- A pair of load rollers rocks on two of these, one from each side of a stacker's leg.
- Datum: the leg's outer face, measuring inward along the pin's axis.
- 0 to 12 mm: the leg's bar, with a reamed 20 mm hole.
- 13 to 23 mm: the rocker plate, with a plain bush of 20 mm bore.
- At 25 mm the sides of the rollers begin. The gap between the two rollers is only 14 mm.
- The bar has two M4 threads, 16 mm either side of the axis, lengthwise. It is solid above and below.
- With the forks down, a lead's tube passes 6 mm outside the leg.
- Load: 3.8 kN across the pin at the bush, with slow rocking of ±3.8°.
- Mechanics must draw it from outside with hand tools, after years in dirt.
- Needed: 1,600 a year.

A single pin through the whole leg can't pass a 14 mm gap between the rollers, so each side gets a short one that stops at 23 mm, 2 mm before them. It is turned from C45 bar and blackened.

The shank is 19.96 mm, a sliding fit in bar and bush. The load acts 6 mm from the bar's inner face, which makes 23 N m and 29 MPa in bending. Pressure in the bush is 3,800 / (20 x 10) = 19 MPa.

A head 44 mm across and only 3 mm thick leaves 3 mm to the passing tube. Two countersunk M4 screws hold it and stop it turning, so all the rocking happens in the bush. At right angles to them are two M5 threads. Screws driven in there press on the solid bar and jack a seized pin out.

CAD program (build123d, mm):

```python
"""Pivot pin. To change the rollers, two M5 screws in the spare holes of the head jack it out.
Z runs outward from the pin's inner tip, so the leg's outer face is at z = 23"""

import math
from build123d import *

BODY_Y = 400
WALL = 5
BODY_TOP = 1322
FRONT_X = 87
BAY_TOP = 150
PLATE = 12
SEAT_Z = 316
PLATE_TOP = 328
PLATE_BOLTS = ((118, 55), (262, 135), (342, 135))
BULK_X = 287
DOOR_T = 2
DOOR_SCREWS = 168, (500, 1098)  # the lower ones stand above the lowered carriage and the inner mast's tie
HATCH_X = 245
HATCH_Z = 969
SOCKET_V = 2
SOCKET_FACE = -WALL - 6  # back of the frame behind a hatch
SCANNER_X = 110
SCANNER_Y = 398
ROOF_Z = 155
FAN_Y = 140
FAN_Z = 1215
SHELL_INSET = 4.1
SMILE_Z, SMILE_ANGLE = 1082, 7
KNOB_Z = 1148
SLOPE_X = 108
SLOPE_RISE = 1100
CONSOLE_T = 2
SOUNDER_Y = 190
LEDGE_X = 272
LEG_Y = 195
LEG_GAP = 80
LEG_T = 12
PIVOT_HEAD, PIVOT_HEAD_T, PIVOT_PCD = 44, 3, 32
TANDEM_X = 1165
PIVOT_Z = 50
ROCKER_T = 10
AXLE_D = 20
CASTOR_X = 212
CASTOR_Y = 269
DRIVE_X = 238
WHEEL_D = 230
MODULE = 2.5
RING_TEETH = 90
PINION_TEETH = 20
PINION_ANGLE = 240
GAUGE_ANGLE = 120
PINION_Z = 258
SLEW_Z = 291
HUB_PCD = 112
SLEW_PCD = 187
SLEW_HOLES = 12
SLEW_SINK = 8.6
MOTOR_Z = PLATE_TOP
MOTOR_PCD = 124
BRAKE_PCD = 112
BRAKE_TOP = 556
MAST_X = 365
MAST_Y = 365
MAST_DEEP = 120
INNER_X = 369
TIE_X = 293
BAND_X = 247
RAIL_AT = 344
WASHER_T = 1.6
MAST_STOP = (390, 2036)
CROSSHEAD_Z = 2020
CHAIN_Y = 223
PULLEY_Y = 162
ANCHOR_Z = 1852
ANCHOR_Y = 34
CLAMP_Z = 1850
CLAMP_BACK = 43
CARRIAGE_X = 438
HEEL_X = 488
CARRIAGE_TOP = 455
FORK_TOP = 87
JUNCTION_Y = 106
JUNCTION_Z = 410
FLAP_Y = 225
FLAP_Z = 216
COLUMN_X = 187
COLUMN_Y = 80
HEAD_Y = 87
HEAD_Z = 1883
HEAD_TOP = 2084
PERCH_TOP = 2121
LIDAR_X = 158
LIDAR_Z = 2154
SPOT_X = 139
SPOT_Z = 1862
DOME_X = 147
DOME_Z = 1675
DOME_TILT = 12
AERIAL_X, AERIAL_Z = 246, 1392
BATTERY_TOP = 1080
GUSSET_YS = (-177, 145)
PUMP_X = 205
PUMP_Y = 285
PUMP_TOP = 710
PUMP_FLANGE, PUMP_TIES, PUMP_BRACKET_T, PUMP_BOLTS = 12, (47, 52), 5, (82, (635, 675))
MOUNTS = (35, 80)
MOUNT_H = 20
PANEL_X = 269
BOARD_Y = -290
BOARD_Z = 865
BOARD_T = 1.6
BOARD_HOLES = (100, 70)
UNITS = {  # mounting face x, middle y and z, width, height, depth
    "Traction drive": (PANEL_X, -290, 455, 130, 170, 50),
    "Steering drive": (PANEL_X, -330, 645, 75, 120, 40),
    "Main contactor": (PANEL_X, -245, 645, 56, 70, 55),
    "Fuse block": (PANEL_X, -228, 760, 44, 80, 35),
    "Converter": (PANEL_X, -320, 765, 100, 56, 35),
    "Controller": (PANEL_X, -264, 1040, 128, 201, 72),
    "Safety relay": (BULK_X, 224, 1049, 68, 132, 70),
    "Network switch": (BULK_X, 290, 1060, 56, 110, 45),
}
X, Y, Z = Vector(1, 0, 0), Vector(0, 1, 0), Vector(0, 0, 1)
SIDES = (-1, 1)
CUT = Mode.SUBTRACT
STANDING = (Align.CENTER, Align.CENTER, Align.MIN)
CLEARANCE = {3: 3.4, 4: 4.5, 5: 5.5, 6: 6.6, 8: 9, 10: 11, 12: 13.5}  # ISO 273, medium


def sin(degrees):
    return math.sin(math.radians(degrees))


def cos(degrees):
    return math.cos(math.radians(degrees))


def pose(at, way, across=None):
    """The place at a point whose own Z points along way."""
    return Location(Plane(at, x_dir=across, z_dir=way))


def circle_of(d, count, z, first=0):
    """Points evenly spaced round the steering axis."""
    return [(DRIVE_X + d / 2 * cos(first + k * 360 / count), d / 2 * sin(first + k * 360 / count), z) for k in range(count)]


def outline(*corners):
    """A face inside corners (u, v); a third number rounds that corner."""
    points, turns, edges = [Vector(*c[:2]) for c in corners], [], []
    for k, (corner, p) in enumerate(zip(corners, points)):
        if len(corner) > 2 and corner[2]:
            a, b = (points[k - 1] - p).normalized(), (points[(k + 1) % len(points)] - p).normalized()
            half = math.acos(a.dot(b)) / 2
            reach, bulge = corner[2] / math.tan(half), corner[2] * (1 / math.sin(half) - 1)
            turns.append((p + a * reach, p + (a + b).normalized() * bulge, p + b * reach))
        else:
            turns.append((p,))
    for turn, following in zip(turns, turns[1:] + turns[:1]):
        if len(turn) == 3:
            edges.append(Edge.make_three_point_arc(*turn))
        if (following[0] - turn[-1]).length > 1e-6:
            edges.append(Edge.make_line(turn[-1], following[0]))
    return Face(Wire(edges))


def bosses(spots, way, d, length, mode=Mode.ADD):
    with Locations(*[pose(p, way) for p in spots]):
        Cylinder(d / 2, length, align=STANDING, mode=mode)


def holes(spots, way, d, depth):
    bosses(spots, way, d, depth, CUT)


def turned(*profile, at=Location(), mode=Mode.ADD):
    """Revolves corners (r, z) about the Z of a place."""
    revolve(at * (Plane.XZ * outline(*profile)), axis=Axis.Z.located(at), mode=mode)


MAST_FRONT = MAST_X - MAST_DEEP / 2
CENTRES = MODULE * (RING_TEETH + PINION_TEETH) / 2
PINION_X, PINION_Y = DRIVE_X + CENTRES * cos(PINION_ANGLE), CENTRES * sin(PINION_ANGLE)
GAUGE_X, GAUGE_Y = DRIVE_X + CENTRES * cos(GAUGE_ANGLE), CENTRES * sin(GAUGE_ANGLE)  # the steering encoder
PIVOT_FACE = ROCKER_T + 1 + LEG_T  # from a pivot pin's tip to its head
AXLE_Z = WHEEL_D / 2
BEAM_X = INNER_X - PLATE / 2
SERVO = Pos(PINION_X, PINION_Y, 0)
GAUGE = Pos(GAUGE_X, GAUGE_Y, 0)
CASTORS = [Pos(CASTOR_X, s * CASTOR_Y, 0) for s in SIDES]
PIVOTS = [pose((TANDEM_X, s * LEG_Y + e * (LEG_GAP / 2 - 1 - ROCKER_T), PIVOT_Z), Y * e, X) for s in SIDES for e in SIDES]
SCANNERS = [*[Pos(SCANNER_X, s * SCANNER_Y, ROOF_Z) * Rot(0, 0, -45 * s) for s in SIDES], Pos(404, 0, ROOF_Z)]
SCANNER_POSTS = [(-14, 0), (0, -18), (0, 18)]
HATCHES = [pose((HATCH_X, s * BODY_Y, HATCH_Z), Y * s, X * -s) for s in SIDES]
AERIALS = [pose((AERIAL_X, s * COLUMN_Y, AERIAL_Z), Y * s, X * -s) for s in SIDES]
FANS = [pose((BULK_X, s * FAN_Y, FAN_Z), -X, Y) for s in SIDES]
SLOPE = Plane((SLOPE_X, 0, SLOPE_X + SLOPE_RISE), x_dir=-Y, z_dir=Z - X).offset(CONSOLE_T)  # the console's face
SOUNDERS = [Pos(LEDGE_X, s * SOUNDER_Y, BODY_TOP + CONSOLE_T) for s in SIDES]
CRESCENT = Plane((FRONT_X + SHELL_INSET, 0, SMILE_Z), x_dir=-Y, z_dir=(-cos(SMILE_ANGLE), 0, sin(SMILE_ANGLE)))
KNOB = CRESCENT.location * Pos(0, KNOB_Z - SMILE_Z)
DOME = pose((DOME_X, 0, DOME_Z), (-cos(DOME_TILT), 0, sin(DOME_TILT)), -Y)
BOARD = pose((PANEL_X - 10, BOARD_Y, BOARD_Z), -X, -Y)
BOARD_POSTS = [(e * BOARD_HOLES[0] / 2, f * BOARD_HOLES[1] / 2) for e in SIDES for f in SIDES]
PANEL_POSTS = [(y, z) for y in (-375, -208) for z in (355, 700, 1175)]
LIDAR_POSTS = [(LIDAR_X + e * 40, s * 40) for e in SIDES for s in SIDES]
HEIGHT_ENCODER = Pos(385, -100, PLATE_TOP)
PUMP = Pos(PUMP_X, PUMP_Y)
EAR_Z = PUMP_TOP + PUMP_FLANGE
MOUNT_Z = EAR_Z - MOUNT_H
CLIP_SIZES = {5: (11.5, 3.62, 272), 10: (13, 5.34, 285)}  # P-clips by cable: reach to the screw, straight run and arc of the liner
CLIP_LEGS = 1.8
CLIP_POST = 10
CLIPS = {5: pose((MAST_FRONT + CLIP_POST, PULLEY_Y, 1875), X, -Y), 10: pose((BEAM_X + PLATE, 55, 215), X, Y)}  # fork, rear scanner
CLIP_SEATS = {d: place * Pos(CLIP_SIZES[d][0], 0) for d, place in CLIPS.items()}


def facing(way, spots):
    return [pose(p, way) for p in spots]


def on(places, spots, z, flip=False):
    """Screws at spots (u, v) of each place, their heads toward its +Z, or its -Z if flipped."""
    return [p * Pos(u, v, z) * Rot(180 * flip, 0, 0) for p in places for u, v in spots]


def corners_of(du, dv):
    return [(e * du, f * dv) for e in SIDES for f in SIDES]


def ears(name):
    """Where an electrical unit is screwed down."""
    x, y, z, w, h, _ = UNITS[name]
    return [(x - 3, y + u, z + e * (h / 2 + 6)) for u in ((-w / 2 + 8, w / 2 - 8) if w > 110 else (0,)) for e in SIDES]


CAP, BUTTON, FLAT = "ISO4762", "ISO7380", "ISO10642"
SCREWS = {  # standard, size, length, places
    "Castor screw": (CAP, 8, 25, on(CASTORS, corners_of(40, 52), BAY_TOP - 6, True)),
    "Pivot screw": (FLAT, 4, 12, on(PIVOTS, [(-PIVOT_PCD / 2, 0), (PIVOT_PCD / 2, 0)], PIVOT_FACE + PIVOT_HEAD_T)),
    "Slewing screw": (CAP, 8, 25, facing(-Z, circle_of(SLEW_PCD, SLEW_HOLES, SLEW_Z + SLEW_SINK))),
    "Hub screw": (CAP, 8, 50, facing(Z, circle_of(HUB_PCD, 6, SEAT_Z - SLEW_SINK))),
    "Drive plate screw": (CAP, 10, 25, facing(Z, [(x, s * y, PLATE_TOP) for x, y in PLATE_BOLTS for s in SIDES])),
    "Motor screw": (CAP, 6, 20, facing(Z, circle_of(MOTOR_PCD, 4, MOTOR_Z + 12, 45))),
    "Brake screw": (CAP, 6, 60, facing(Z, circle_of(BRAKE_PCD, 3, BRAKE_TOP, 60))),
    "Encoder screw": (CAP, 4, 10, facing(Z, circle_of(72, 2, BRAKE_TOP + 3, 90))),
    "Wheel screw": (CAP, 10, 25, facing(-Y, [(DRIVE_X + 35 * cos(a), 10, AXLE_Z + 35 * sin(a)) for a in range(90, 450, 72)])),
    "Servo screw": (CAP, 6, 20, on([SERVO, GAUGE], corners_of(34, 34), PLATE_TOP + 10)),
    "Pinion screw": (CAP, 6, 16, on([SERVO], [(0, 0)], PINION_Z - 1.5, True)),
    "Rod screw": (FLAT, 12, 80, facing(Z, [(INNER_X, 0, CROSSHEAD_Z + 55)])),
    "Mast stop": (BUTTON, 16, 35, [pose((MAST_STOP[0], s * MAST_Y, MAST_STOP[1]), Y * s) for s in SIDES]),
    "Anchor screw": (CAP, 10, 45, facing(X, [(MAST_FRONT + 35, s * CHAIN_Y + e * (ANCHOR_Y - 10), ANCHOR_Z + 15) for s in SIDES for e in SIDES])),
    "Clamp screw": (CAP, 8, 120, facing(X, [(INNER_X + CLAMP_BACK + WASHER_T, s * 43, CLAMP_Z + 10) for s in SIDES])),
    "Wire encoder screw": (CAP, 5, 12, on([HEIGHT_ENCODER], [(0, -38), (0, 38)], 4)),
    "Guard screw": (BUTTON, 6, 16, facing(-X, [(BULK_X - WASHER_T, s * RAIL_AT, 1372 + k * 160) for s in SIDES for k in range(4)])),
    "Door screw": (BUTTON, 5, 8, facing(X, [(TIE_X + DOOR_T, s * DOOR_SCREWS[0], z) for s in SIDES for z in DOOR_SCREWS[1]])),
    "Column screw": (CAP, 6, 10, facing(-X, [(BULK_X - 3, s * 55, z) for s in SIDES for z in (1175, 1265)])),
    "Column top screw": (CAP, 6, 16, facing(-X, [(BULK_X - 3, s * 60, 1826) for s in SIDES])),
    "Column cover screw": (BUTTON, 4, 8, [pose((214, s * COLUMN_Y, 1337 + k * 255), Y * s) for s in SIDES for k in range(3)]),
    "Aerial screw": (CAP, 4, 12, on(AERIALS, [(-12, 0), (12, 0)], 4)),
    "Head screw": (CAP, 6, 10, facing(-X, [(BAND_X - 3, s * 102, z) for s in SIDES for z in (2012, 2062)])),
    "Head front screw": (BUTTON, 4, 8, [pose((x, s * HEAD_Y, z), Y * s) for s in SIDES for x, z in ((105, 2010), (123, 1935))]),
    "Perch screw": (BUTTON, 4, 8, facing(-Z, [(71, y, HEAD_TOP - 3) for y in (-60, 0, 60)])),
    "Stay screw": (CAP, 4, 45, facing(Z, [(215, s * 58, PERCH_TOP) for s in SIDES])),
    "Cage screw": (BUTTON, 4, 8, facing(Z, [(x, s * 90, PERCH_TOP + 2) for x in (86, 216) for s in SIDES])),
    "Lidar plate screw": (CAP, 4, 8, on([Location()], LIDAR_POSTS, LIDAR_Z)),
    "Lidar screw": (CAP, 4, 10, on([Pos(LIDAR_X, 0)], [(-20, -20), (20, 20)], LIDAR_Z - 3, True)),
    "Spot bracket screw": (BUTTON, 4, 8, facing(-Z, [(x, 0, HEAD_Z - 3) for x in (153, 175)])),
    "Spot screw": (BUTTON, 5, 10, [pose((SPOT_X, s * 23, SPOT_Z), Y * s) for s in SIDES]),
    "Dome fork screw": (BUTTON, 4, 8, facing(-X, [(COLUMN_X - 3, s * 18, z) for s in SIDES for z in (1638, 1708)])),
    "Dome tilt screw": (BUTTON, 4, 8, [pose((x, s * 39, z), Y * s) for s in SIDES for x, z in ((167, 1692), (163, 1664))]),
    "Dome screw": (CAP, 3, 8, on([DOME], corners_of(18, 24), -3, True)),
    "Scanner screw": (BUTTON, 4, 10, on(SCANNERS, SCANNER_POSTS, 3)),
    "Scanner bracket screw": (CAP, 6, 12, facing(X, [(BEAM_X + PLATE + 3, s * 22, 225) for s in SIDES])),
    "Socket screw": (CAP, 4, 8, on(HATCHES, [(-32, SOCKET_V), (32, SOCKET_V)], SOCKET_FACE - 3, True)),
    "Console screw": (BUTTON, 5, 8, facing(Z, [(LEDGE_X, s * y, BODY_TOP + CONSOLE_T) for s in SIDES for y in (122, 340)])),
    "Cover screw": (BUTTON, 4, 8, on([SLOPE.location], [(90, 24), (-90, 24)], 0)),
    "Sounder screw": (CAP, 4, 10, on(SOUNDERS, [(0, -47), (0, 47)], 3)),
    "Fan screw": (CAP, 4, 30, on(FANS, corners_of(41.25, 41.25), 25)),
    "Pump mount screw": (CAP, 6, 10, on([PUMP], corners_of(*MOUNTS), MOUNT_Z - PUMP_BRACKET_T, True) + on([PUMP], corners_of(*MOUNTS), EAR_Z + PUMP_BRACKET_T)),
    "Pump tie screw": (CAP, 6, 100, on([PUMP], corners_of(*PUMP_TIES), EAR_Z + PUMP_BRACKET_T)),
    "Tray screw": (CAP, 6, 10, facing(-X, [(BULK_X - 4, y + 22, z) for y in GUSSET_YS for z in (604, 676)])),
    "Pump bracket screw": (CAP, 6, 12, facing(-X, [(BULK_X - PUMP_BRACKET_T, PUMP_Y + s * PUMP_BOLTS[0], z) for s in SIDES for z in PUMP_BOLTS[1]])),
    "Battery clamp screw": (CAP, 6, 10, facing(-X, [(BULK_X - 4, s * 72, BATTERY_TOP + 44) for s in SIDES])),
    "Disconnect screw": (BUTTON, 5, 10, on([KNOB], [(-22, 0), (22, 0)], -22)),
    "Panel screw": (CAP, 6, 12, facing(-X, [(PANEL_X, y, z) for y, z in PANEL_POSTS])),
    "Unit screw": (CAP, 4, 8, facing(-X, [p for name in UNITS for p in ears(name)])),
    "Board screw": (CAP, 3, 6, on([BOARD], BOARD_POSTS, BOARD_T)),
    "Clip screw": (CAP, 5, 8, on(CLIP_SEATS.values(), [(0, 0)], CLIP_LEGS)),
    "Hinge screw": (BUTTON, 4, 8, facing(X, [(HEEL_X + 2, s * FLAP_Y + e * 18, FLAP_Z + 16) for s in SIDES for e in SIDES])),
    "Camera screw": (FLAT, 5, 12, facing(Z, [(465, s * 60, CARRIAGE_TOP) for s in SIDES])),
    "Junction screw": (CAP, 4, 10, facing(-X, [(CARRIAGE_X - 4, JUNCTION_Y + s * 42, JUNCTION_Z) for s in SIDES])),
    "Tip screw": (FLAT, 4, 16, facing(Z, [(x, s * LEG_Y, FORK_TOP) for s in SIDES for x in (1646, 1666)])),
}


def clear(name, place=Location()):
    """Clearance holes for these screws, in a piece that stands at place."""
    kind, d, length, places = SCREWS[name]
    with Locations(*[place.inverse() * p for p in places]):
        Cylinder(CLEARANCE[d] / 2, length, rotation=(180, 0, 0), align=STANDING, mode=CUT)
        if kind == FLAT:
            Cone(1.12 * d, d / 2, 0.62 * d, rotation=(180, 0, 0), align=STANDING, mode=CUT)  # ISO 10642 head


def rod(d, z0, z1):
    """Profile of a plain pin with chamfered ends."""
    r = d / 2
    return (0, z0), (r - 0.8, z0), (r, z0 + 0.8), (r, z1 - 0.8), (r - 0.8, z1), (0, z1)


PIVOT_PIN = (*rod(AXLE_D - 0.04, 0, PIVOT_FACE)[:3], (AXLE_D / 2 - 0.02, PIVOT_FACE), (PIVOT_HEAD / 2, PIVOT_FACE), (PIVOT_HEAD / 2, PIVOT_FACE + PIVOT_HEAD_T - 0.5),
             (PIVOT_HEAD / 2 - 0.5, PIVOT_FACE + PIVOT_HEAD_T), (0, PIVOT_FACE + PIVOT_HEAD_T))

with BuildPart() as pin:
    turned(*PIVOT_PIN)
    clear("Pivot screw", PIVOTS[0])
    holes([(0, e * PIVOT_PCD / 2, PIVOT_FACE) for e in SIDES], Z, 5, PIVOT_HEAD_T)

result = pin.part
```
